Rubber tracks on a small crawler need rollers to carry the robot on their lower run. We build 360 of these rollers a year.

Take the roller's mid-plane as datum.
- The axle's centre is 40 mm above the belt's inner face.
- Two rows of guide lugs stand on the belt, with inner faces at ±30.5 mm. The roller runs between them and can float 1 mm endways.
- Two sealed 6002 bearings with C3 clearance, 15 × 32 × 9 mm, carry it; their outer faces are at ±29 mm.
- Outer rings turn with the roller and must stay fixed up to 60 °C; retaining compound is allowed.
- Worst load is 1500 N when a kerb edge lies under one roller. Speed is about 255 rpm.
- Water, grit and a tight mass limit apply.

The belt height fixes the diameter at 80 mm. A width of 58 mm leaves 1.5 mm to each lug row, or 0.5 mm after the endways float.

I turn the roller from 6061-T6 as a spool. Two 9 mm treads stand directly over the 9 mm bearings, so load passes straight inward. Between them the waist drops to 37 mm over a 29 mm bore; its 4 mm wall only ties the ends together and saves mass.

The bore leaves 1.5 mm shoulders to locate the bearings. Their seats are 31.975 mm, 0.025 mm tight. Warming by 40 K takes 13 × 10⁻⁶ × 32 × 40 = 0.017 mm of that, so retaining compound backs up the fit. Black anodising protects the outside, with the seats masked. The treads have 1 mm chamfers on their outer edges; their inner edges are drawn sharp, and must be broken to 0.3 mm before anodising so that they don't cut the belt.

The part in FreeCAD (millimetres):

```python
"""Road roller."""

import FreeCAD as App
import Part
from FreeCAD import Vector

EDGE = 0.5  # chamfer on the lead-ins of the bearing seats
ROAD_D = 80
ROLLER_W = 58
TREAD_W, WAIST_D, ROLLER_BORE = 9, 37, 29
BEARING_6002 = (15, 32, 9, 20.4)
SEAT_6002 = BEARING_6002[1] - 0.025

d = ROAD_D

half, seat = ROLLER_W / 2, SEAT_6002

# Upper half of the section as (radius, z), from the bore out to the waist
upper = [
    (ROLLER_BORE / 2, half - BEARING_6002[2]),
    (seat / 2, half - BEARING_6002[2]),
    (seat / 2, half - EDGE),
    (seat / 2 + EDGE, half),
    (d / 2 - 1, half),
    (d / 2, half - 1),
    (d / 2, half - TREAD_W),
    (WAIST_D / 2, half - TREAD_W),
]
lower = [(r, -z) for r, z in reversed(upper)]
points = [Vector(r, 0, z) for r, z in upper + lower]
profile = Part.Face(Part.makePolygon(points + points[:1]))
spool = profile.revolve(Vector(0, 0, 0), Vector(0, 0, 1), 360)

result = spool
Part.show(result)
```
